Behind the fuel tank of a petrol-engined drone, one frame closes the leg bay and carries two electronic units.

Requirements, in mm, with y from the centreline and z from the ground:
- The shell around it is about 322 wide at z 437, where its two halves meet, and runs from z 301 to 502. Its wall is 1.2. Within about y ±110 its top is the rear end of a deck cover, which lies on the frame and must lift off.
- Two floor stiffeners butt on the front at y ±66, z 310 to 340, each pushing up or down with 340 N.
- Two shelf rails butt on the front at y ±92, z 444 to 450.
- The engine controller is on the front: M3 screws at y ±50, z 372.
- The power unit is on the rear: M3 screws at y ±60, z 428. Its leads run forward within y ±36, z 432 to 436.
- Looms pass at y 80 to 90 and starter leads at y -100, all near z 420. A fuel hose passes at y 94, z 365, and a thin lead at y 79, z 384.
- 30 a year.

Openings are wanted almost everywhere, so I start from the places that must stay solid: the stiffeners' ends, the rails' ends and the four screw points. What lies between can go.

The frame is 6 mm plywood, cut by laser and bonded into the shell all round, except along the top within about y ±110. There the deck cover lies on it, and the edge stays free of glue. Two 48 x 30 mm windows at y ±96 pass the looms and starter leads; they stop at z 436, below the rails. Two of 52 x 54 mm under them pass the hose and begin at z 343, just above the stiffeners. An 88 x 36 mm window ahead of the power unit lets its leads straight through.

There are two more windows on the centreline, at z 472 and z 326. The screws go into M3 T-nuts in 4.2 mm holes. A 26 mm round bite at each side keeps the edge clear of the shell's seam.

The part in CadQuery (millimetres):

```python
"""Deck frame, drawn lying flat: x is the brief's y, y is its height z from the ground, and z points forward from the middle of the plywood."""

import math
import cadquery as cq

BOND = 0.12
POD_WALL = 1.2
THICK_PLY = 6
T_NUT = {3: (4.2, 3, 10, 0.8), 6: (7.5, 8, 19, 1.2)}  # barrel across and long, flange across and thick
POD = [
    (-606, 108, 416, 483, 328, 2.2, 2.8), (-520, 138, 428, 497, 309, 2.1, 2.9), (-440, 162, 445, 507, 293, 1.9, 2.9),
    (-340, 177, 447, 512, 284, 2.0, 2.8), (-220, 183, 449, 513, 283, 2.4, 2.7), (-100, 184, 452, 513, 283, 2.6, 2.6),
    (0, 184, 454, 513, 283, 2.9, 2.6), (80, 185, 447, 513, 283, 3.0, 2.6), (230, 186, 428, 529, 283, 2.6, 2.6),
    (380, 186, 411, 541, 283, 2.35, 2.5), (520, 182, 398, 536, 287, 2.2, 2.4), (640, 163, 386, 512, 299, 2.1, 2.3),
    (720, 128, 378, 477, 314, 2.0, 2.2), (780, 79, 371, 431, 332, 2.0, 2.1), (815, 32, 367, 391, 351, 2.0, 2.0),
    (830, 7, 366, 373, 359, 2.0, 2.0),
]
LEDGE = [(-606, 0), (-530, 0), (-480, 12), (-438, 53), (-400, 70), (-220, 62), (-40, 58), (0, 30), (25, 11), (90, 0), (830, 0)]  # x, how far the wing stub stands out
DECK_FRAME_X = -483
ROOT_CHORD = 438
WING_FOIL = (0.14, 0.04)
CAMBER_AT = 0.4
EDGE = 0.9
EAR = (5, 2)
POWER_UNIT = ((110, 56, 30), 428)  # size, height of its middle
ENGINE_UNIT = ((90, 56, 22), 372)
STEPS = 20  # outline points per corner


def along(rows, x):
    """The sizes at x, on curves that pass through the rows and never overshoot them."""
    k = min(max(sum(row[0] <= x for row in rows) - 1, 0), len(rows) - 2)

    def slope(i, c):
        p, q = ((rows[j + 1][c] - rows[j][c]) / (rows[j + 1][0] - rows[j][0]) for j in (max(i - 1, 0), min(i, len(rows) - 2)))
        return 2 * p * q / (p + q) if p * q > 0 else 0

    h = rows[k + 1][0] - rows[k][0]
    t = (x - rows[k][0]) / h
    return [(1 + 2 * t) * (1 - t) ** 2 * rows[k][c] + t * t * (3 - 2 * t) * rows[k + 1][c] + h * t * (1 - t) * ((1 - t) * slope(k, c) - t * slope(k + 1, c)) for c in range(1, len(rows[0]))]


def moved_in(poles, axis, depth):
    """The polygon with each side moved inward by depth(corner, normal)."""
    normals = [cq.Vector(axis).cross(b - a).normalized() for a, b in zip(poles, poles[1:])]
    return [p + (m * depth(k, m) + n * depth(k, n)) * (1 / (1 + m.dot(n))) for k, (p, m, n) in enumerate(zip(poles, [normals[0], *normals], [*normals, normals[-1]]))]


def shoulder(wide, low, high, full):
    """Corners round a quarter of a section; full is 2 for an ellipse and 5 for a rounded square."""
    return [(wide * y ** (2 / full), low + (high - low) * z ** (2 / full)) for y, z in ((0.98, 0.2), (0.85, 0.57), (0.57, 0.85), (0.2, 1))]


def foil(aft, chord, side, shape):
    """Height of a NACA four-digit section above (side 1) or below (side -1) its chord."""
    s, (thickness, camber) = aft / chord, shape
    half = 5 * thickness * (0.2969 * s ** 0.5 - 0.126 * s - 0.3516 * s ** 2 + 0.2843 * s ** 3 - 0.1036 * s ** 4)
    mean = camber * (1 - ((s - CAMBER_AT) / (CAMBER_AT if s < CAMBER_AT else 1 - CAMBER_AT)) ** 2)
    return chord * (half + side * mean) + EDGE * s


def pod_lines(x, side):
    """Half a fuselage section from the chine to the crown or keel; the ledge blends it into the wing root."""
    wide, chine, crown, keel, *full = along(POD, x)
    ledge, = along(LEDGE, x)
    high, blend = (crown - chine, chine - keel)[side < 0], math.tanh(ledge / 22)
    stub = math.hypot(foil(min(6 * math.log1p(math.exp(-x / 6)), ROOT_CHORD), ROOT_CHORD, side, WING_FOIL), 6) * blend
    a, b = 0.04 * high * (1 - blend) + stub - blend, 0.08 * high * (1 - blend) + stub + 3 * blend
    corners = [(wide + ledge, 0.08), (wide + ledge - 0.03 * a, a), (wide - 0.03 * b, b), *shoulder(wide * (1 - 0.13 * blend * (side > 0)), b, high, full[side < 0])]
    return [cq.Vector(x, y, chine + side * h) for y, h in corners]


def arch(x, side, inset=0, thick=0):
    """A section from rim to rim, inset from the skin, and further where a plate of that thickness meets it at a slant."""
    here, aft, fore = ([*p, *(cq.Vector(v.x, -v.y, v.z) for v in p[::-1])] for p in (pod_lines(x + dx, side) for dx in (0, -0.5, 0.5)))
    slant = lambda k, normal: abs((fore[k] - aft[k]).dot(normal))
    return moved_in(here, (side, 0, 0), lambda k, n: inset * math.hypot(1, slant(k, n)) + slant(k, n) * thick / 2)


def section(x, thick, wall, bond=BOND):
    """Points on the outline of a frame that is bonded into the fuselage: a smooth curve that touches each side of the polygon at its middle."""
    up, down = (arch(x, side, wall + bond, thick)[1:-1] for side in (1, -1))
    poles = [(p.y, p.z) for p in up + down[::-1]]
    points = []
    for a, b, c in zip([poles[-1], *poles], poles, [*poles[1:], poles[0]]):
        for t in (i / STEPS for i in range(STEPS)):
            points.append(tuple((1 - t) ** 2 / 2 * p + (0.5 + t - t * t) * q + t * t / 2 * r for p, q, r in zip(a, b, c)))
    return points


def ears(unit):
    size, height = unit
    return [(way * (size[0] / 2 + EAR[0]), height) for way in (1, -1)]


def windows(spots, long, wide, radius):
    return cq.Workplane("XY").pushPoints(spots).box(long, wide, THICK_PLY).edges("|Z").fillet(radius)


(wide, chine, *_), (ledge,) = along(POD, DECK_FRAME_X), along(LEDGE, DECK_FRAME_X)
frame = (
    cq.Workplane("XY")
    .workplane(offset=-THICK_PLY / 2)
    .spline(section(DECK_FRAME_X, THICK_PLY, POD_WALL), periodic=True, makeWire=True)
    .extrude(THICK_PLY)
    .pushPoints([(way * (wide + ledge), chine) for way in (1, -1)])  # clear of the seam
    .circle(26 / 2)
    .cutBlind(THICK_PLY)
    .cut(windows([(96, 421), (-96, 421)], 48, 30, 13))
    .cut(windows([(0, 424)], 88, 36, 13))
    .cut(windows([(0, 472)], 120, 22, 10))
    .cut(windows([(94, 370), (-94, 370)], 52, 54, 22))
    .cut(windows([(0, 326)], 90, 22, 10))
    .pushPoints([*ears(ENGINE_UNIT), *ears(POWER_UNIT)])
    .circle(T_NUT[3][0] / 2)
    .cutBlind(THICK_PLY)
)

result = frame
```
